Springs push this plate up and a crank pushes it down; it carries a tug's tow pin with it over 60 mm.

- Datum: pin axis, x toward the crank, y across; z 0 is the pin's shoulder, on the plate's top.
- Pin spigot: 17.95 mm, flat 7.5 mm from the axis on the +x side. Its clip leaves 8.3 mm for the plate.
- Two fixed upright rods, 12 mm, at x 20, y ±62, each with a spring under the plate. One rod must keep the plate from turning.
- Crank roller: presses from above at x 42 to 53, y within ±32, with 570 N at mid-stroke. The crank disc starts at x 54.
- Hand-release peg: presses from above from x 41 outward, y −50 to −97, with 375 N when its arm is level.
- Switch target, 30 × 16 × 3 mm: on a face at x 52, centred at y −125, on two M3 screws 20 mm apart.
- 240 a year.

Roller, peg and switch target all want an edge at x 52, while the pin and springs sit further back. So the plate is 280 mm wide along that edge and tapers to 40 mm behind the pin. It is laser-cut from 8 mm C45, which fits the clip's 8.3 mm and resists wear under roller and peg.

The roller bends it most beside the pin's hole. At mid-stroke it presses 47 mm out and 31.5 mm aside, so 57 mm from the pin's axis and 48 mm from the hole's edge. The plate is held only at the pin, so just the width of the pin's 30 mm shoulder is counted: 570 N × 48 mm over 30 mm gives some 85 MPa, a quarter of C45's yield point of about 340 MPa.

The spigot's hole has a matching flat. One rod runs in a milled slot, 12.2 mm wide along x and 15 mm long across, so it stops the plate turning but does not fight the pin over the rods' spacing. The other rod has a free 13.5 mm hole. The target's M3 threads go into the edge, 8 mm deep. The edge stops 2 mm short of the crank disc.

CAD program (CadQuery, mm):

```python
"""Lift plate. Here z 0 is its underside, 8 mm below the brief's z 0."""

from math import radians, sqrt, tan
import cadquery as cq

SIDES = (-1, 1)
PITCH = {2: 0.4, 3: 0.5, 4: 0.7, 5: 0.8, 6: 1, 8: 1.25, 10: 1.5, 12: 1.75, 16: 2}
LIFT_T = 8
LIFT_REACH = 52
LIFT_W = 280
RODS, ROD_D = [(20, s * 62) for s in SIDES], 12
ROD_SLOT = (ROD_D + 0.2, ROD_D + 3)  # the rod on the switches' side guides the lift plate in a greased slot; the other runs free
FLAG_Y = -125
FLAG_SCREWS = [(s * 10, 0) for s in SIDES]
PIN_SPIGOT_D = 18
PIN_FLAT = 7.5


def outline(points):
    """A polygon; a third number rounds that corner."""
    corners = [p[:2] for p in points]
    sketch = cq.Sketch().polygon(corners + corners[:1])
    for x, y, r in (p for p in points if len(p) > 2):
        sketch = sketch.vertices(cq.selectors.NearestToPointSelector((x, y, 0))).fillet(r).reset()
    return sketch


def pilot_depth(d, depth):
    return depth + 2 * PITCH[d]


def tapped_hole(d, depth, point):
    """A drilled hole with its point, tapped to depth, going in along -x from point."""
    core = d - PITCH[d]
    pilot = pilot_depth(d, depth)
    rows = [(0, 0), (0, d / 2), (-depth, d / 2), (-depth, core / 2), (-pilot, core / 2), (-pilot - core / 2 / tan(radians(59)), 0)]
    return cq.Workplane("XY", origin=point).polyline(rows).close().revolve(360, (0, 0, 0), (1, 0, 0))


def both_sides(half):
    """An outline from its half at +y."""
    return half + [(p[0], -p[1], *p[2:]) for p in half[::-1]]


FLAG_TAPS, FLAG_THREAD = [(LIFT_REACH, FLAG_Y + y, LIFT_T / 2) for y, _ in FLAG_SCREWS], 8


def lift_blank():
    profile = outline(both_sides([(LIFT_REACH, LIFT_W / 2, 2), (LIFT_REACH - 14, LIFT_W / 2, 3), (4, 76, 20), (-20, 20, 6)]))
    plate = cq.Workplane("XY").placeSketch(profile).extrude(LIFT_T)

    pin_r, flat = PIN_SPIGOT_D / 2 + 0.1, PIN_FLAT + 0.1
    half_flat = sqrt(pin_r**2 - flat**2)
    pin_hole = (
        cq.Workplane("XY")
        .moveTo(flat, -half_flat)
        .threePointArc((-pin_r, 0), (flat, half_flat))
        .close()
        .extrude(LIFT_T)
    )
    rod_hole = cq.Workplane("XY").pushPoints(RODS[1:]).circle((ROD_D + 1.5) / 2).extrude(LIFT_T)
    return plate.cut(pin_hole).cut(rod_hole)


def rod_slot():
    return cq.Workplane("XY").pushPoints(RODS[:1]).slot2D(*ROD_SLOT[::-1], 90).extrude(LIFT_T)


def make_lift_plate():
    plate = lift_blank().cut(rod_slot())
    for p in FLAG_TAPS:
        plate = plate.cut(tapped_hole(3, FLAG_THREAD, p))
    return plate


result = make_lift_plate()
```
